A fitter sets how softly an air cylinder stops by turning this needle with a small key. It throttles the air that leaves through a 3 mm hole.

All depths are from the flat pad on the cap. A retaining ring fills the hole from 0.3 to 4.3 mm, with a 4.7 mm opening, and its underside is the needle's open stop. Below it come a smooth 6.6 mm bore to 9.7 mm, an M5 x 0.5 thread to 17.5 mm, and the sharp edge of the 3 mm hole at 18.5 mm. Air arrives from the side, just above that edge.

We want four turns from shut to wide open, delivery at 1.5 turns with the top 0.3 mm below the pad, and a setting that does not drift. An O-ring 5 x 1 is available. Trapped air may reach 25 bar, or 86 N on the bore. It gets wet. Make 60,000 a year.

Every feature is round except the key socket, so the needle is turned from 304 stainless bar and the socket is broached. The steel suits the wet place.

- A cone from 3.5 to 2 mm over 2.4 mm closes on the edge of the 3 mm hole. At 1.5 turns it has lifted 0.75 mm and opens about 2 mm². At four turns its tip is clear of the hole.
- The M5 x 0.5 thread is 6.4 mm long; 5 mm are still engaged when wide open.
- A 6.5 mm collar carries the O-ring, squeezed from 1 to 0.8 mm. It seals, and its friction holds the setting.
- The 4.5 mm neck is 5.25 mm long, so the collar meets the retaining ring at exactly four turns.
- The socket takes a 2.5 mm key and leaves about 0.8 mm of wall at its corners.

The length is 19.05 mm. Wide open, the top stands 0.95 mm above the pad.

The model, in build123d:

```python
"""Cushion needle. Hangs from its top face."""

from build123d import *

BREAK, SMALL_BREAK = 0.4, 0.3  # chamfers of outside edges
RETAINER_SUNK = 0.3
RETAINER_T = 4
NEEDLE_THREAD_D = 5
NEEDLE_PITCH = 0.5
VALVE_SEAT_DEPTH = 18.5
VALVE_SEAT_D = 3
NEEDLE_TURNS, NEEDLE_SET = 4, 1.5  # turns from shut: wide open, and as delivered
NECK_D = 4.5
NECK_L = RETAINER_T + (NEEDLE_TURNS - NEEDLE_SET) * NEEDLE_PITCH
COLLAR_D, COLLAR_L = 6.5, 2.9
COLLAR_GROOVE_D, COLLAR_GROOVE_W = 5, 1.5  # for O-ring 5 x 1
NEEDLE_RELIEF_D, NEEDLE_RELIEF_L, NEEDLE_THREAD_L = 4.3, 1.1, 6.4
CONE_D, CONE_TIP_D, CONE_L = 3.5, 2, 2.4
NEEDLE_L = VALVE_SEAT_DEPTH - RETAINER_SUNK - NEEDLE_SET * NEEDLE_PITCH + CONE_L * (VALVE_SEAT_D - CONE_TIP_D) / (CONE_D - CONE_TIP_D)
KEY_AF, KEY_PLAY, KEY_DEPTH, KEY_PILOT_DEPTH = 2.5, 0.04, 2.2, 3  # for a 2.5 mm key


def ring_section(*points):
    """Half the section of a round piece, from (radius, z) points."""
    with BuildSketch(Plane.XZ) as section:
        Polygon(*points, align=None)
    return section.sketch


collar, groove = NECK_L + COLLAR_L, NECK_L + (COLLAR_L - COLLAR_GROOVE_W) / 2
thread = collar + NEEDLE_RELIEF_L
end = thread + NEEDLE_THREAD_L
with BuildPart() as needle:
    revolve(ring_section(
        (0, 0), (NECK_D / 2 - SMALL_BREAK, 0), (NECK_D / 2, -SMALL_BREAK), (NECK_D / 2, -NECK_L),  # neck
        (COLLAR_D / 2, -NECK_L), (COLLAR_D / 2, -groove), (COLLAR_GROOVE_D / 2, -groove), (COLLAR_GROOVE_D / 2, -groove - COLLAR_GROOVE_W),  # collar
        (COLLAR_D / 2, -groove - COLLAR_GROOVE_W), (COLLAR_D / 2, SMALL_BREAK - collar), (COLLAR_D / 2 - SMALL_BREAK, -collar),
        (NEEDLE_RELIEF_D / 2, -collar), (NEEDLE_RELIEF_D / 2, -thread), (NEEDLE_THREAD_D / 2, -thread),  # thread
        (NEEDLE_THREAD_D / 2, BREAK - end), (NEEDLE_THREAD_D / 2 - BREAK, -end),
        (CONE_D / 2, -end), (CONE_D / 2, CONE_L - NEEDLE_L), (CONE_TIP_D / 2, -NEEDLE_L), (0, -NEEDLE_L)), Axis.Z)  # cone
    Hole(KEY_AF / 2, KEY_PILOT_DEPTH)
    with BuildSketch():
        RegularPolygon((KEY_AF + KEY_PLAY) / 2, 6, major_radius=False)
    extrude(amount=-KEY_DEPTH, mode=Mode.SUBTRACT)

result = needle.part
```
